- Joins two connector ferrules through a vacuum flange and houses the fibre between them.
- Datum: the flange's recess floor. The sealing face is 1.2 mm towards vacuum, the air face 11.5 mm towards air.
- Flange bore: 9.5 mm for 10.5 mm from the datum, then 8 mm for 1 mm. The part enters from the vacuum side and must seal there.
- Two 304L ferrules: 3.58 mm ground tails, 7.4 mm long, with a small root radius under a 4.7 mm shoulder. The vacuum one is sealed at a land 0.55 mm thick.
- Each end stands 11.1 to 17 mm beyond its flange face, for finger room.
- The slack fibre swings 1.6 mm off the axis.
- The inside stays at room pressure.
- Load: 20 N sideways, 15.8 mm beyond either end.
- Bakes at 250 °C; 600 a year.

Both ferrules are 304L and are welded on, so this is 304L too, turned from bar in two chuckings. One reamed 3.6 mm bore seats both tails and leaves the fibre its 1.6 mm swing.

A 10 mm head, 0.7 mm thick, stops on the recess floor and is laser welded round its edge. The 9.46 mm boss fills the bore closely, and a 7.9 mm collar passes the narrow end.

A 6 mm tube runs 13 mm each way, ending 14 mm beyond the air face and 12.5 mm beyond the sealing face. At the vacuum end it thins to 4.7 mm, a 0.55 mm wall that melts evenly with the ferrule's land. Chamfers of 0.2 mm at both mouths clear the tails' root radius.

A 0.9 mm vent opens the air side, 1.85 mm clear of the tail's end. Bending there is 20 × 25.5 / 18.5 mm³ = 28 MPa, perhaps three times that at the hole's edge, against 170 MPa yield.

The model, in build123d:

```python
"""Shell. The head bears on the floor of the flange's recess at z = 0; the air end points up."""

from build123d import *

EDGE = 0.2  # broken edges
FLANGE_T = 12.7
RECESS_DEPTH = 1.2
BOSS_BORE = 9.5
COLLAR_BORE = 8
COLLAR_BORE_L = 1  # step between the two bores
SLIP = 0.04  # a laser weld bridges only a close fit
COLLAR_PLAY = 0.1
HEAD_D = 10
HEAD_T = 0.7
COLLAR_PROUD = 1
TUBE_D = 6
TUBE_FILLET = 0.3
TUBE_L = 13  # on each side
WELD_LIP_L = 1.4
SHELL_BORE = 3.6
SHELL_MOUTH = 0.2  # chamfer that clears the wheel's radius at the root of a ferrule's tail
VENT_D = 0.9  # keeps the inside at room pressure
VENT_FROM_COLLAR = 3.3
JOURNAL_D = 4.7
WEB_T = FLANGE_T - RECESS_DEPTH
BOSS_D = BOSS_BORE - SLIP
BOSS_L = WEB_T - COLLAR_BORE_L - EDGE
COLLAR_D = COLLAR_BORE - COLLAR_PLAY
COLLAR_Z = WEB_T + COLLAR_PROUD
AIR_END_Z = COLLAR_Z + TUBE_L
VACUUM_END_Z = -HEAD_T - TUBE_L
LIP_CONE = (TUBE_D - JOURNAL_D) / 2
VENT_Z = COLLAR_Z + VENT_FROM_COLLAR
UP = (Align.CENTER, Align.CENTER, Align.MIN)


def rim(part, d, z):
    """The round edge of that diameter at that height."""
    circles = part.edges().filter_by(GeomType.CIRCLE)
    return [e for e in circles if abs(2 * e.radius - d) < 1e-4 and abs(e.arc_center.Z - z) < 1e-4]


lip_root = VACUUM_END_Z + WELD_LIP_L
steps = [(JOURNAL_D, VACUUM_END_Z, lip_root), (TUBE_D, lip_root, AIR_END_Z),
         (HEAD_D, -HEAD_T, 0), (BOSS_D, 0, BOSS_L), (COLLAR_D, BOSS_L, COLLAR_Z)]
with BuildPart() as shell:
    for d, start, end in steps:
        with Locations((0, 0, start)):
            Cylinder(d / 2, end - start, align=UP)
    chamfer(rim(shell, TUBE_D, AIR_END_Z) + rim(shell, COLLAR_D, COLLAR_Z) + rim(shell, BOSS_D, BOSS_L), EDGE)
    fillet(rim(shell, TUBE_D, COLLAR_Z) + rim(shell, TUBE_D, -HEAD_T), TUBE_FILLET)
    # Cone down to the weld lip
    with BuildSketch(Plane.XZ):
        with Locations((TUBE_D / 2, lip_root)):
            Polygon((-LIP_CONE, 0), (0, 0), (0, LIP_CONE), align=None)
    revolve(axis=Axis.Z, mode=Mode.SUBTRACT)
    Hole(SHELL_BORE / 2)
    chamfer(rim(shell, SHELL_BORE, VACUUM_END_Z) + rim(shell, SHELL_BORE, AIR_END_Z), SHELL_MOUTH)
    # Vent
    with BuildSketch(Plane.XZ):
        with Locations((0, VENT_Z)):
            Circle(VENT_D / 2)
    extrude(amount=-TUBE_D, mode=Mode.SUBTRACT)

result = shell.part
```
